A toy apple wears spectacles, held on by its nose. Datum: the nose's centre on the face, seen from the front.

- The eyes, to be printed on the face, are 10 mm across, centred 12.6 mm to each side and 3 mm up, and must show through.
- The face is nearly flat in the middle and falls back 2.4 mm at 19.7 mm to each side.
- The nose leaves a gap of 1.2 mm to the face. Its back is 6.6 mm square, and its peg, 4.6 mm wide, passes from 0 to 2.6 mm up.
- The spectacles mustn't turn about the peg.
- A child fits them and handles them often; no sharp edges in front.
- Indoor use, 50,000 a year.

See-through and often handled points to clear polycarbonate, moulded in one piece with its lenses. The back is flat and bears on the middle of the face, so it needs no fitted curve.

Each lens is a rounded square of 14.2 mm. A rim, 1.4 mm wide and 2.2 mm thick, surrounds a pane of 1.4 mm. That leaves 11.4 mm clear for a 10 mm eye and lets the rim take the scratches. The rim's outer front edge is rounded by 0.6 mm. Its inner front edge and the bridge's upper and lower front edges are rounded by 0.3 mm; left square, they are sharp edges in front, which the brief forbids.

The bridge is 1.2 mm thick, to fill the gap behind the nose. It is about 7 mm high from lens to lens, enough for the nose to bear on. Its hole is 4.7 by 2.7 mm, an oblong that fits the peg with 0.05 mm a side, so the spectacles stay level. The whole piece is 39.4 mm wide and draws front to back.

The height is for a child's hands. A bridge that is only 2.3 mm high between nose and lens is too weak: a tug of 3 N at a lens's outer edge, 16.2 mm further out, puts 88 MPa in it, and polycarbonate yields at about 60 MPa. So the bridge's foot is 16 mm wide and runs into both lenses at full height; the same tug then gives about 28 MPa beside the nose. It gives most, about 46 MPa, at the side of the peg's hole, 17.4 mm in from the tug, where 4.8 mm is left of a height of 7.5 mm.

The model, in build123d:

```python
"""Glasses. Drawn from the front, about the nose; Z runs out from the face."""

from math import cos, degrees, radians, sin
from build123d import *

DRAFT = 0.6
SIDES = (-1, 1)


def polar(r, angle, about=(0, 0)):
    return about[0] + r * cos(radians(angle)), about[1] + r * sin(radians(angle))


LENS_X, LENS_Z, LENS, LENS_RIM, FRAME_T = 12.6, 3, 14.2, 1.4, 2.2
GLASSES_T = 1.2
BRIDGE_W, FRONT_R = 16, 0.3  # width at the bridge's foot, whose corners lie inside the lenses; radius of front edges
NOSE_PEG = (3.6, 2.6)
NOSE_BARB = 0.5


def rect(x0, x1, y0, y1, r=0):
    with BuildSketch() as s:
        with Locations(((x0 + x1) / 2, (y0 + y1) / 2)):
            Rectangle(abs(x1 - x0), abs(y1 - y0))
        if r:
            fillet(s.vertices(), r)
    return s.sketch


def oblong(length, width, at=(0, 0), r=0):
    return rect(at[0] - length / 2, at[0] + length / 2, at[1] - width / 2, at[1] + width / 2, r)


def squircle(half_x, half_y, power, at=(0, 0)):
    turns = [radians(45 + 11.25 * k) for k in range(32)]
    radii = [(abs(cos(t) / half_x) ** power + abs(sin(t) / half_y) ** power) ** (-1 / power) for t in turns]
    with BuildSketch() as s:
        with BuildLine():
            Spline(*(polar(r, degrees(t), at) for r, t in zip(radii, turns)), periodic=True)
        make_face()
    return s.sketch


def pad(sketch, start, end, draft=None, on=Plane.XY, mode=Mode.ADD):
    """Extrudes a sketch between two levels. It narrows toward the second by the mould's draft, unless it is under 3 mm high."""
    draft = DRAFT * (abs(end - start) > 2.9) if draft is None else draft
    prisms = [extrude(face, abs(end - start), dir=(0, 0, 1), taper=draft, mode=Mode.PRIVATE).solid() for face in sketch.faces()]
    add([on.offset(start).location * (s if s.center().Z * (end - start) > 0 else s.mirror(Plane.XY)) for s in prisms], mode=mode)


def pocket(sketch, start, end, draft=None, on=Plane.XY):
    return pad(sketch, start, end, draft, on, Mode.SUBTRACT)


def rim(part, level):
    """The edges that lie flat at that level."""
    return part.edges().filter_by(lambda e: abs((box := e.bounding_box()).min.Z - level) < 1e-3 and abs(box.max.Z - level) < 1e-3)


lenses = [(s * LENS_X, LENS_Z) for s in SIDES]
inner = LENS_X - LENS / 2 + 0.7
with BuildPart() as bridge:  # it runs into both lenses at its full height
    with BuildSketch():
        with BuildLine():
            over = ThreePointArc((-inner, LENS_Z + 1.2), (0, LENS_Z + 2.1), (inner, LENS_Z + 1.2))
            Polyline(over @ 1, (BRIDGE_W / 2, -2.5), (-BRIDGE_W / 2, -2.5), over @ 0)
        make_face()
    extrude(amount=GLASSES_T)
    fillet(rim(bridge, GLASSES_T).sort_by(SortBy.LENGTH)[-2:], FRONT_R)  # the upper and lower edges; the short ends lie in the lenses
with BuildPart() as p:
    for at in lenses:
        pad(squircle(LENS / 2, LENS / 2, 2.4, at), 0, FRAME_T)
    fillet(rim(p, FRAME_T), 0.6)
    for at in lenses:
        pocket(squircle(LENS / 2 - LENS_RIM, LENS / 2 - LENS_RIM, 2.4, at), FRAME_T, GLASSES_T + 0.2, 0)
    fillet(rim(p, FRAME_T).sort_by(SortBy.LENGTH)[:2], FRONT_R)  # the rims' inner edges
    add(bridge.part)
    pocket(oblong(NOSE_PEG[0] + 2 * NOSE_BARB + 0.1, NOSE_PEG[1] + 0.1, (0, NOSE_PEG[1] / 2)), 0, GLASSES_T)

result = p.part
```
